An engine-driven fan draws air through a cooler. Without a duct it would pull only through the circle in front of its blades.

- Datum: the fan's axis, and the core's rear face; x to the left, z up.
- Fan: 400 mm in diameter, its blades from 35 to 75 mm behind the core. It moves with the engine on rubber mounts, so keep 10 mm round it.
- Core to be covered: about 520 mm wide, from 390 mm below the axis to 290 mm above.
- M6 threads in the core's frame at x = −200, 0 and 200, at z = −413 and z = 313; their places scatter slightly.
- Hoses pass to the core at (−125, −270), 36 mm in diameter, and at (−210, −120), 14 mm.
- A baffle begins at x = 261 and at z = 332.
- Hot, dusty air and vibration; two a year.

The shroud is a shallow box over the core with a round hole for the fan. It is 512 × 690 mm and its face stands 55 mm behind the core, so the fan turns half inside the hole. The hole is 420 mm across, which gives the 10 mm that the engine's movement needs. The box is 508 mm wide inside, so a strip of 6 mm along each side of the core stays uncovered: about 2 % of the core, which costs little cooling.

I fold it from one 2 mm sheet of 5052. This alloy bends without cracking, is light on the cooler's frame and needs no paint.

Flanges 30 mm deep along top and bottom take the six screws. Their holes are 7.5 mm for M6, to absorb the scatter. The sides have no flanges and end 2 mm short of the core. Those slits add up to about 2 % of the fan's opening, which I accept for a simpler blank.

Two more holes, 46 and 24 mm, leave 5 mm round each hose.

The model, in OpenSCAD:

```openscad
/*
Fan shroud. The fan turns half within it, and draws through nearly the whole core.

Drawn in its place on the machine: the fan's axis lies at x = -760, z = 1560, and the core's rear face at y = -525, with y to the rear.
*/

$fn = 96;
eps = 0.5;

ENGINE_X = -760;
COMPRESSOR = [ENGINE_X - 185, 1440];
FAN = 400;
FAN_AT = [ENGINE_X, 1560];
FAN_Y = [-490, -450];
CORE_Y = [-635, -525];
SHROUD_HALF = 256;
SHROUD_Z = [1165, 1855];
SHROUD_FLANGE = 30;
FAN_GAP = 10;  // the gap at the fan's tips lets the engine move on its mounts
BAFFLE = 2;
BOTTOM_HOSE = [ENGINE_X - 125, 1290];
CONDENSER_HOSE = [COMPRESSOR[0] - 25, COMPRESSOR[1]];
SHROUD_BOLTS = [for (x = [-200, 0, 200], z = [SHROUD_Z[0] - 18, SHROUD_Z[1] + 18]) [ENGINE_X + x, z]];
BAFFLE_HOLE = 7.5;

back = CORE_Y[1];
face = (FAN_Y[0] + FAN_Y[1]) / 2;
radius = BAFFLE;           // inside the bends
outer = radius + BAFFLE;   // outside the bends
seam = BAFFLE + 0.15;      // from a corner to the edge of a wall that is not bent there
half_z = (SHROUD_Z[1] - SHROUD_Z[0]) / 2;
mid_z = (SHROUD_Z[0] + SHROUD_Z[1]) / 2;

function arc(r) = [for (k = [0 : $fn / 4]) r * [cos(360 * k / $fn), sin(360 * k / $fn)]];

function reversed(points) = [for (k = [len(points) - 1 : -1 : 0]) points[k]];

// A box between two opposite corners.
module block(low, high) {
    translate(low) cube(high - low);
}

// A quarter bend about the z axis, with short tabs that run into the sheets it joins.
module bend(length) {
    linear_extrude(length)
        polygon(concat(
            [[outer, -eps]], arc(outer), [[-eps, outer], [-eps, radius]],
            reversed(arc(radius)), [[radius, -eps]]
        ));
}

module holes(d, spots) {
    for (spot = spots)
        translate([spot[0], face + eps, spot[1]])
            rotate([90, 0, 0])
                cylinder(d = d, h = face - back + 2 * eps);
}

module floor_sheet() {
    block([outer - SHROUD_HALF, face - BAFFLE, outer - half_z],
          [SHROUD_HALF - outer, face, half_z - outer]);
}

module side_wall() {
    block([SHROUD_HALF - BAFFLE, back + BAFFLE, seam - half_z],
          [SHROUD_HALF, face - outer, half_z - seam]);
    translate([SHROUD_HALF - outer, face - outer, outer - half_z])
        bend(2 * (half_z - outer));
}

module flanged_wall() {
    block([seam - SHROUD_HALF, back + outer, half_z - BAFFLE],
          [SHROUD_HALF - seam, face - outer, half_z]);
    translate([outer - SHROUD_HALF, face - outer, half_z - outer])
        rotate([90, 0, 90])
            bend(2 * (SHROUD_HALF - outer));

    // flange
    translate([seam - SHROUD_HALF, back + outer, half_z + radius])
        rotate([90, 0, 90])
            rotate(180)
                bend(2 * (SHROUD_HALF - seam));
    block([-SHROUD_HALF, back, half_z + radius],
          [SHROUD_HALF, back + BAFFLE, half_z + SHROUD_FLANGE]);
}

module shroud() {
    difference() {
        translate([ENGINE_X, 0, mid_z]) {
            floor_sheet();
            side_wall();
            mirror([1, 0, 0]) side_wall();
            flanged_wall();
            mirror([0, 0, 1]) flanged_wall();
        }
        holes(FAN + 2 * FAN_GAP, [FAN_AT], $fn = 360);
        holes(46, [BOTTOM_HOSE]);
        holes(24, [CONDENSER_HOSE]);
        holes(BAFFLE_HOLE, SHROUD_BOLTS);
    }
}

shroud();
```
